- Upright side post of a backrest; it also carries one overhead harness arm.
- Datum: the lower of two M10 fixing screws. The other is 68 mm above. Both come from a plate 25 mm outboard and end 15 mm into the post.
- Tie rod, M8 screw: 34 mm up.
- Arm's axle, 16 mm: 57 mm behind, 437 mm up.
- Arm's stop peg, 16 mm spigot: 26 mm behind, 382 mm up.
- Lock pin, 10 mm: 12 mm behind, 401 mm up.
- Load: 490 N hanging 233 mm ahead of the fixing screws. The axle pushes forward with 2.0 kN and the peg back with the same.
- Three 50 mm straps wrap the post.
- 600 a year.

The hanging load bends the post with 490 x 233 = 114 N m, all the way down to its screws. A 34 x 15 mm section with rounded edges, in 6061-T6, takes that at 42 MPa, even across the 12 mm lightening slots.

The 15 mm thickness also gives the two M10 screws their full thread, so no nuts are needed under the cushion. It gives the 16 mm axle a bearing length of 15 mm.

The profile is flat, so it is laser-cut: a straight bar with one bend back to the axle. Round the axle, peg and lock pin the outline swells, so that each hole keeps metal about it. The axle's bore and the peg's seat are reamed, since both carry the user. Four slots up the middle save weight.

The three straps are drawn tight round the post, and sharp edges would chafe through the webbing that holds the user's back. So after the laser, a corner-rounding cutter takes all four long edges of the straight bar to 1.5 mm, from 6 to 346 mm above the lower screw, which covers all three straps. It costs little strength: with sharp edges the 42 MPa would be 41.

The model, in CadQuery:

```python
"""Back post, seen from the side: x ahead, y up, z across from mid-thickness. The origin lies 43 mm ahead of the lower M10 screw and 84 mm below it."""

import math
import cadquery as cq


def cos(angle):
    return math.cos(math.radians(angle))


def sin(angle):
    return math.sin(math.radians(angle))


def heading(a, b):
    return math.degrees(math.atan2(b[1] - a[1], b[0] - a[0]))


def polar(centre, r, angle):
    return (centre[0] + r * cos(angle), centre[1] + r * sin(angle))


CLEAR = {3: 3.4, 4: 4.5, 5: 5.5, 6: 6.6, 8: 9, 10: 11}  # ISO 273 medium
CARRIER_T = 15
ROD_D = 16
BACK_SCREWS = [(-43, 84), (-43, 152)]
BACK_ROD = (-43, 118)
BACK_POST_W, BACK_BEND, PUSH_BAR, LOCK_PIN, LOCK_HOLE = 34, (-43, 478), (-100, 521), (-55, 485), 10.2
OVERHEAD_STOP = (-69, 466)
STUD_SPIGOT = 16
EDGE_R, EDGE_SPAN = 1.5, (90, 430)  # all three straps lie between these heights


def belt(circles):
    """The outline of a band laid anticlockwise round circles (x, y, r); a negative r is a hollow."""
    rings = [((x, y), r) for x, y, r in circles]
    runs = []
    for (a, ra), (b, rb) in zip(rings, rings[1:] + rings[:1]):
        out = heading(a, b) - math.degrees(math.acos((ra - rb) / math.dist(a, b)))
        runs.append((polar(a, ra, out), polar(b, rb, out), out))
    outline = cq.Workplane("XY").moveTo(*runs[-1][1])
    for (centre, r), before, after in zip(rings, runs[-1:] + runs, runs):
        mid = before[2] + ((after[2] - before[2]) % 360 - 360 * (r < 0)) / 2
        outline = outline.threePointArc(polar(centre, r, mid), after[0]).lineTo(*after[1])
    return outline.close()


def bent_bar(start, knee, end, width, radius):
    """A round-ended bar with one bend of that centre-line radius."""
    turn = (heading(knee, end) - heading(start, knee) + 180) % 360 - 180
    centre = polar(knee, math.copysign(radius / cos(turn / 2), turn), heading(start, knee) + turn / 2 + 90)
    bends = [(*centre, radius + width / 2), (*centre, width / 2 - radius)][:: 1 if turn > 0 else -1]
    return belt([(*start, width / 2), bends[0], (*end, width / 2), bends[1]])


def edge_waste():
    """What the cutter takes off the straight bar's four long edges, seen along the bar."""
    return (
        cq.Sketch()
        .rarray(BACK_POST_W, CARRIER_T, 2, 2)
        .rect(2 * EDGE_R, 2 * EDGE_R)
        .reset()
        .rarray(BACK_POST_W - 2 * EDGE_R, CARRIER_T - 2 * EDGE_R, 2, 2)
        .circle(EDGE_R, mode="s")
        .reset()
    )


head = belt([(*PUSH_BAR, 15), (*OVERHEAD_STOP, 17), (BACK_BEND[0], 436, 15), (*LOCK_PIN, 10)])
post = (
    bent_bar(BACK_SCREWS[0], BACK_BEND, PUSH_BAR, BACK_POST_W, 40)
    .extrude(CARRIER_T / 2, both=True)
    .union(head.extrude(CARRIER_T / 2, both=True))
)

slots = (
    cq.Workplane("XY")
    .pushPoints([(BACK_BEND[0], z + 22) for z in range(190, 400, 68)])
    .slot2D(44 + 12, 12, 90)
    .extrude(CARRIER_T, both=True)
)
post = post.cut(slots)

# Keeps the straps from chafing.
low, high = EDGE_SPAN
waste = cq.Workplane("XZ", origin=(BACK_BEND[0], low, 0)).placeSketch(edge_waste()).extrude(low - high)
post = post.cut(waste)

result = (
    post.faces(">Z")
    .workplane(origin=(0, 0, 0))
    .pushPoints(BACK_SCREWS)
    .hole(10)
    .pushPoints([BACK_ROD])
    .hole(CLEAR[8])
    .pushPoints([PUSH_BAR])
    .cskHole(ROD_D, ROD_D + 1, 90)
    .pushPoints([LOCK_PIN])
    .hole(LOCK_HOLE)
    .pushPoints([OVERHEAD_STOP])
    .cskHole(STUD_SPIGOT, STUD_SPIGOT + 1, 90)
)
```
